At the end of a robot's wrist, this part tilts between two cheeks and carries the drive that turns the tool.

Datum: where the tilt axis crosses the tool axis. Distances in mm.

- Cheeks: inner faces 104 to each side.
- Pivots: 90 mm in diameter, seated 96 to each side, ten holes on a 68 circle. On one side, eight M10 screws and two 10 mm dowels pass the drive; on the other, eight M10 screws.
- Motor: face 78 forward of the tilt axis, looking back. Spigot 95, four M8 on 130. Its flange is 114 across, and its 112 body reaches back past the tilt axis.
- Reducer: face 128 forward. Spigot 145, twelve M8 on 174. It holds oil.
- The motor's ready-made lead leaves through the pivot without the dowels.
- Gauge holes, 6 mm, for setting both joints to zero: each cheek has one 119 forward and 23 up, and the housing needs its mate on the dowelled side. The tool disc has one in its 200 mm rim, 176 forward and 15° from the top toward the lead's side; the housing needs one in line behind it.
- Peak tilting torque 1,650 Nm, entering on the dowelled side only.
- 400 a year.

The motor has to sit between the pivots, so the housing is a short barrel with two ears reaching back past it. The ears' inner faces are 122 mm apart and clear the motor's flange by 4 mm on each side. Outside they measure 202 mm, 3 mm short of each cheek.

All the tilting torque passes through one ear. Where it joins the barrel it is about 92 mm high and 29 mm thick, so 1,650 Nm bends it to about 40 MPa. Ductile iron carries that easily, and the shape suits a sand casting with a core between the ears.

The barrel is 200 mm across, which leaves metal outside the reducer's screw circle. Motor and reducer bolt to its two ends, and their spigots close the oil room.

Each ear has a 40 mm bore through its pivot seat. On the lead's side a 16 mm slot runs from that bore to the ear's edge, so the lead slides in sideways with its plugs on.

The pivot seats are machined in line.

The part in CadQuery (millimetres):

```python
"""Tilt housing."""

import math
import cadquery as cq

DRAFT = 1.5
STOCK = 3  # on cast faces that are machined
LEAD = 0.8  # lead-in of seats and spigots
PITCH = {8: 1.25, 10: 1.5}
TAP_DRILL = {8: 6.8, 10: 8.5}
GAUGE_D = 6  # mastering pins


def facing(origin, out):
    """The workplane at origin that looks along out; its x is the link's x, or y if it looks along x."""
    across = (0, 1, 0) if abs(out[0]) > 0.99 else (1, 0, 0)
    return cq.Workplane(cq.Plane(origin, across, out))


def polar(radius, angle):
    return radius * math.cos(math.radians(angle)), radius * math.sin(math.radians(angle))


def ring(pcd, count, first=0):
    return [polar(pcd / 2, first + 360 * k / count) for k in range(count)]


def tapped(body, plane, points, m, depth):
    """Tapped holes, with their drilled ends, below points of a workplane."""
    return body.copyWorkplane(plane).pushPoints(points).cboreHole(TAP_DRILL[m], m, depth, depth + 3 * PITCH[m])


def dowelled(body, plane, points, d, depth, above=0):
    """Reamed holes that reach depth below a face, which lies the distance above under the workplane."""
    return body.copyWorkplane(plane).pushPoints(points).cboreHole(d - 0.2, d, above + depth, above + depth + 0.3)


MOTOR_SPIGOT, MOTOR_PCD, SPIGOT_LONG = 95, 130, 8
REDUCER_SPIGOT, REDUCER_SPIGOT_LONG = 145, 8
TRUNNION_SEAT = 90
GAUGE_5_AT = (119, 0, 23)
TILT_NOSE_R, MOTOR_6_X, TILT_FACE = 100, 78, 128
EAR_R, EAR_INNER, EAR_WEB, EAR_OUTER, EAR_SEAT = 66, 61, 90, 101, 96
TRUNNION_BORE = 40
TRUNNION_SPOTS = ring(68, 10)
TRUNNION_DOWELS_AT, TRUNNION_DOWEL, TRUNNION_DOWEL_IN = TRUNNION_SPOTS[::5], 10, 17
TRUNNION_SCREWS_AT = [p for p in TRUNNION_SPOTS if p not in TRUNNION_DOWELS_AT]
CASE_6_SPOTS = ring(174, 12, 210)

# nose, cast with draft along axis 6
face_r = TILT_NOSE_R - 2 * STOCK / (TILT_FACE - MOTOR_6_X + 2 * STOCK)
nose = (
    cq.Workplane("XY")
    .polyline([(MOTOR_6_X - STOCK, 0), (MOTOR_6_X - STOCK, TILT_NOSE_R - 2), (TILT_FACE, face_r), (TILT_FACE, 0)])
    .close()
    .revolve(360, (0, 0, 0), (1, 0, 0))
    .faces("<X").edges().fillet(6)
)

# ear, with its boss, trunnion seat and cable way
root_x, root_r = 70, 46
c = (EAR_R - root_r) / root_x
s = math.sqrt(1 - c * c)
ear = (
    facing((0, EAR_INNER, 0), (0, 1, 0))
    .moveTo(EAR_R * c, -EAR_R * s)
    .lineTo(root_x + root_r * c, -root_r * s)
    .threePointArc((root_x + root_r, 0), (root_x + root_r * c, root_r * s))
    .lineTo(EAR_R * c, EAR_R * s)
    .threePointArc((-EAR_R, 0), (EAR_R * c, -EAR_R * s))
    .close()
    .extrude(EAR_WEB - EAR_INNER, taper=DRAFT)
    .faces(">Y").edges().fillet(4)
)
boss = (
    facing((0, EAR_WEB, 0), (0, 1, 0))
    .circle(EAR_R - 6)
    .extrude(EAR_OUTER - EAR_WEB, taper=DRAFT)
    .faces(">Y").edges().fillet(2)
)
trunnion_way = (
    cq.Workplane("XY")
    .polyline([
        (0, EAR_INNER - 1), (TRUNNION_BORE / 2, EAR_INNER - 1), (TRUNNION_BORE / 2, EAR_SEAT),
        (TRUNNION_SEAT / 2, EAR_SEAT), (TRUNNION_SEAT / 2, EAR_OUTER - LEAD),
        (TRUNNION_SEAT / 2 + LEAD, EAR_OUTER), (0, EAR_OUTER),
    ])
    .close()
    .revolve(360, (0, 0, 0), (0, 1, 0))
)
ear = ear.union(boss).cut(trunnion_way)
housing = nose.union(ear).union(ear.mirror("XZ"))

# motor 6 face
motor_flat = (
    cq.Workplane("YZ", origin=(MOTOR_6_X, 0, 0))
    .rect(118, 140)
    .extrude(-(STOCK + 0.5))
    .edges("|X").fillet(25)
)

# motor spigot, room and reducer seat along axis 6
bore = (
    cq.Workplane("XY")
    .polyline([
        (MOTOR_6_X, 0), (MOTOR_6_X, MOTOR_SPIGOT / 2 + LEAD), (MOTOR_6_X + LEAD, MOTOR_SPIGOT / 2),
        (MOTOR_6_X + SPIGOT_LONG + 1, MOTOR_SPIGOT / 2), (MOTOR_6_X + SPIGOT_LONG + 1, 43),
        (100, 43), (104, 60), (TILT_FACE - REDUCER_SPIGOT_LONG - 1, 60),
        (TILT_FACE - REDUCER_SPIGOT_LONG - 1, REDUCER_SPIGOT / 2), (TILT_FACE - LEAD, REDUCER_SPIGOT / 2),
        (TILT_FACE, REDUCER_SPIGOT / 2 + LEAD), (TILT_FACE, 0),
    ])
    .close()
    .revolve(360, (0, 0, 0), (1, 0, 0))
)

# motor 6's lead slides in through it and stays straight
lead_slot = (
    cq.Workplane("XZ", origin=(-42, -(EAR_INNER - 1), 0))
    .slot2D(70, 16)
    .extrude(EAR_OUTER - EAR_INNER + 2)
)
housing = housing.cut(motor_flat).cut(bore).cut(lead_slot)

# trunnion screws and dowels
gear_side = facing((0, EAR_SEAT, 0), (0, 1, 0))
cable_side = facing((0, -EAR_SEAT, 0), (0, -1, 0))
housing = tapped(housing, gear_side, TRUNNION_SCREWS_AT, 10, 22)
housing = tapped(housing, cable_side, TRUNNION_SCREWS_AT, 10, 23)
housing = dowelled(housing, gear_side, TRUNNION_DOWELS_AT, TRUNNION_DOWEL, TRUNNION_DOWEL_IN)

# motor screws, reducer 6 screws and tooling holes
reducer_face = facing((TILT_FACE, 0, 0), (1, 0, 0))
housing = tapped(housing, facing((MOTOR_6_X, 0, 0), (-1, 0, 0)), ring(MOTOR_PCD, 4, 45), 8, 16)
housing = tapped(housing, reducer_face, CASE_6_SPOTS, 8, 21)
housing = (
    housing.copyWorkplane(reducer_face)
    .pushPoints(CASE_6_SPOTS[2::6])
    .hole(TAP_DRILL[8], TILT_FACE - MOTOR_6_X + STOCK + 1)
)

# oil plugs
for angle in (75, 255):
    mouth = facing((100, *polar(TILT_NOSE_R, angle)), (0, *polar(1, angle)))
    housing = housing.copyWorkplane(mouth).pushPoints([(0, 0)]).cboreHole(9, 10, 1 + 10, 1 + 58)

# gauge holes of axes 5 and 6
gauge_5 = facing((GAUGE_5_AT[0], TILT_NOSE_R, GAUGE_5_AT[2]), (0, 1, 0))
gauge_6 = facing((GAUGE_5_AT[0], *polar(TILT_NOSE_R, 105)), (0, *polar(1, 105)))
housing = dowelled(housing, gauge_5, [(0, 0)], GAUGE_D, 10, above=3)
housing = dowelled(housing, gauge_6, [(0, 0)], GAUGE_D, 10)

result = housing
```
